- **Purpose:** hold a bare radio receiver upright inside a drone's body, with no screws.
- **Receiver:** 3 x 10 x 16 mm, 1.5 g. It stands on its 3 x 10 mm end, with its broad face toward the nose. Wires are soldered on 14 mm above its foot, and that area must stay free.
- **Support:** a round post, 3.5 mm across, on a flat floor. From 15.5 mm above the floor upward, another part fills the post. The floor comes off, and the holder goes onto the post from below.
- **Space:** the receiver's centre lies 9.1 mm ahead of the post's axis. A transmitter's corner begins 13.7 mm ahead of it.
- **Conditions:** constant vibration, hard landings, and removal for repair.
- **Maker:** cannot print flexible plastic.
- **Quantity:** 5,000 a year.

A soft pocket can hold the receiver by friction and cushion it at the same time, so the part is moulded in TPU.

The pocket is 2.85 x 9.85 mm at its rim, 0.15 mm tight each way, and narrows by 1 degree a side toward a 1 mm floor. It is 9 mm high and grips the lower 8 mm of the receiver, which leaves the solder pads well clear. With 1.375 mm walls, its front lies 11.9 mm ahead of the post, 1.8 mm short of the transmitter.

A 2.6 mm web joins the pocket to a sleeve with a 3.2 mm bore, 0.3 mm tight on the post. The sleeve is 15.5 mm tall, so it fills the post between the floor and the part above and cannot creep. A countersunk mouth guides the post in. The walls are drafted from the pocket's rim, where the mould parts.

The model, in build123d:

```python
"""Receiver holder. It stands on the floor at z = 0; the post's axis lies at x = REAR_POST_X, and the nose is toward -x."""

import math
from build123d import *

POST_H = 25
LEAD_IN = 0.3
GRIP = 0.3  # the sleeve is this much tight on the post, and the pocket's rim half as much on the receiver
REAR_POST_X = 33
POST_D = 3.5
DRAFT = 1
SLEEVE_D = 6.2
MOUNT_H = 9.5
RX_X = 23.9
RX_T = 3
RX_W = 10
HOLDER_WALL, HOLDER_H, HOLDER_FLOOR = 1.3, 9, 1
BASE = (Align.CENTER, Align.CENTER, Align.MIN)


def sharp(sketch):
    """The vertices of a sketch's outline at which two edges meet at an angle."""
    edges = sketch.face().outer_wire().order_edges()
    ends = [b @ 0 for a, b in zip(edges, edges[1:] + edges[:1]) if (a % 1).get_angle(b % 0) > 1]
    return [v for v in sketch.vertices() if any((Vector(v) - p).length < 1e-4 for p in ends)]


def lean(height, angle=DRAFT):
    """What the draft takes off a wall of this height."""
    return abs(height) * math.tan(math.radians(angle))


with BuildPart() as holder:
    with BuildSketch() as plan:
        with Locations((RX_X, 0)):
            RectangleRounded(RX_T + 2 * HOLDER_WALL, RX_W + 2 * HOLDER_WALL, HOLDER_WALL)
        with Locations(((RX_X + REAR_POST_X) / 2, 0)):
            Rectangle(REAR_POST_X - RX_X, 2 * HOLDER_WALL)
        with Locations((REAR_POST_X, 0)):
            Circle(SLEEVE_D / 2)
        fillet(sharp(plan.sketch_local), HOLDER_WALL / 2)
    extrude(amount=HOLDER_H)
    draft([f for f in holder.faces() if abs(f.normal_at().Z) < 0.01], Plane.XY.offset(HOLDER_H), -DRAFT)
    sleeve = POST_H - MOUNT_H - HOLDER_H
    with Locations((REAR_POST_X, 0, HOLDER_H)):
        Cone(SLEEVE_D / 2, SLEEVE_D / 2 - lean(sleeve), sleeve, align=BASE)
    with Locations((REAR_POST_X, 0, HOLDER_H + sleeve)):
        CounterSinkHole((POST_D - GRIP) / 2, POST_D / 2 + LEAD_IN, counter_sink_angle=90)
    with BuildSketch(Plane.XY.offset(HOLDER_H)):  # the pocket tightens toward its floor
        with Locations((RX_X, 0)):
            Rectangle(RX_T - GRIP / 2, RX_W - GRIP / 2)
    extrude(amount=HOLDER_FLOOR - HOLDER_H, taper=DRAFT, mode=Mode.SUBTRACT)

result = holder.part
```
